- Purpose: guides a 6 mm gauge pin that locks a robot's forearm to its elbow housing while the roll encoder is zeroed.
- Datum: the roll axis and the forearm's rear joint face.
- It sits on a ring of the forearm, 118 mm in diameter. The ring has a radial M6 thread 11 mm ahead of the datum, and a 4 mm dowel beside it, 11 mm to one side, standing 4 mm proud.
- The housing's reamed hole is parallel to the axis, 78.5 mm out along the thread's direction and 11 mm to the other side. Its mouth is 25 mm behind the datum.
- Between them lies a reducer flange 147 mm in diameter, which the pin must pass.
- Only hand forces. It must return to the same place if it is taken off.
- Needed: 400 a year.

The pin has to cross a gap of about 25 mm and still point straight, so its guide must be long. I use a 20 mm thick block with a 6 mm hole reamed right through.

- **Process:** the outline is laser-cut from 6061-T6 plate, with 1 mm left on its inner edge. A laser can leave the edge of 20 mm plate 0.3 mm out of square, which would throw the pin about 0.4 mm off across the gap. So the inner edge is milled to sit on the 118 mm ring, in the same clamping in which the pin's hole is drilled and reamed. The other holes are drilled and reamed on the mill from the top.
- **Size:** 34 mm wide, reaching to 86 mm from the axis. That leaves 4.5 mm of metal beyond the pin and 3 mm beside it.
- **Pin clearance:** the hole's centre is 79.3 mm from the axis, so the pin passes the 147 mm flange by 2.8 mm.
- **Location:** one M6 screw holds the block, and the 4 mm dowel fixes its angle, so it goes back to the same place.
- **Screw head:** sunk 6 mm into the top.

CAD program (CadQuery, mm):

```python
"""Zero block."""

import cadquery as cq

CLEARANCE = {2.5: 2.9, 3: 3.4, 4: 4.5, 5: 5.5, 6: 6.6, 8: 9, 10: 11}
ROLL_ZERO_PIN = 6
DOWEL = 4
TUBE_RING = 118
MARK_BLOCK = (34, 20, 86)  # width, thickness, top
MARK_HOLE = [(-11, 78.5)]


def make_zero_block():
    """It guides the roll axis's gauge pin into the elbow housing. Here z = 0 is the block's rear face, 1 mm ahead of the forearm's joint face."""
    width, thickness, top = MARK_BLOCK
    tube = cq.Workplane("XY").circle(TUBE_RING / 2).extrude(thickness)
    top_face = cq.Plane(origin=(0, top, thickness / 2), xDir=(-1, 0, 0), normal=(0, 1, 0))
    return (
        cq.Workplane("XY")
        .center(0, top / 2)
        .rect(width, top)
        .extrude(thickness)
        .edges("|Z and >Y")
        .fillet(4)
        .cut(tube)
        # the screw and the dowel, from the top
        .copyWorkplane(cq.Workplane(top_face))
        .cboreHole(CLEARANCE[6], 11, 6)
        .pushPoints([(-11, 0)])
        .hole(DOWEL)
        # the gauge pin's hole, from the front
        .copyWorkplane(cq.Workplane("XY", origin=(0, 0, thickness)))
        .pushPoints(MARK_HOLE)
        .hole(ROLL_ZERO_PIN)
    )


result = make_zero_block()
```
